Seal wanted between a sheet-metal control box and its lid, to keep out rain, dust and spray for a season outdoors. The lid is opened for service and must seal again.

Everything is centred on the lid. The box's rim is 2 mm thick and measures 380 × 264 mm outside, with square corners. The lid's flat inner floor is 384 × 268 mm; beyond that its bends begin. The lid closes the box from below: its edges turn up outside the rim, and its corners are open so that rain drains there. With the lid screwed home, the rim stands 5.5 mm off the floor. The rim's height may vary by about a millimetre round the box, as it is folded.

Four posts of 12 mm diameter touch the lid 172 mm to either side and 86 mm to front and rear of the centre. The seal must stay clear of them. It stays on the lid when that comes off. 30 a year.

A folded rim that varies by a millimetre needs a soft, thick seal. I use closed-cell EPDM foam, 8 mm thick, which the rim squeezes to 5.5. That is 31 % of its thickness, and a low spot of 1 mm still keeps 1.5 mm of squeeze. A thin rubber sheet would not follow it.

The outline fills the lid's flat floor, 384 × 268 mm, with 2 mm corner radii, so the foam locates itself and reaches past the rim's square corners. The strip is 12 mm wide. Its inner edge lies 180 mm from the centre, 2 mm clear of the posts, and the rim presses 2 mm inside the outer edge and 8 mm inside the inner one.

It is one closed ring, cut from sheet by laser. The sheet must be pure EPDM, without neoprene or PVC in the blend, as these give off hydrogen chloride in the beam. Four strips would waste less foam but would leave a joint at each corner, just where the rain runs out of the lid. At 30 a year a cutting die isn't needed. The ring is glued to the lid with a contact adhesive made for EPDM, as many common glues don't hold on it.

CAD program (build123d, mm):

```python
"""Lid gasket. Closed-cell foam, which the box's rim squeezes."""

from build123d import *

BOX_W = 380
BOX_L = 264
BOX_T = 2
GASKET_FREE = 8
GASKET_W = 12
LID_GAP = 4
LID_W, LID_L = BOX_W + 2 * (LID_GAP + BOX_T), BOX_L + 2 * (LID_GAP + BOX_T)


def gasket_sketch():
    with BuildSketch() as sketch:
        width, length = LID_W - 4 * BOX_T, LID_L - 4 * BOX_T  # the flat of the lid's floor
        RectangleRounded(width, length, 2)
        RectangleRounded(width - 2 * GASKET_W, length - 2 * GASKET_W, 2, mode=Mode.SUBTRACT)
    return sketch.sketch


with BuildPart() as gasket:
    extrude(gasket_sketch(), GASKET_FREE)

result = gasket.part
```
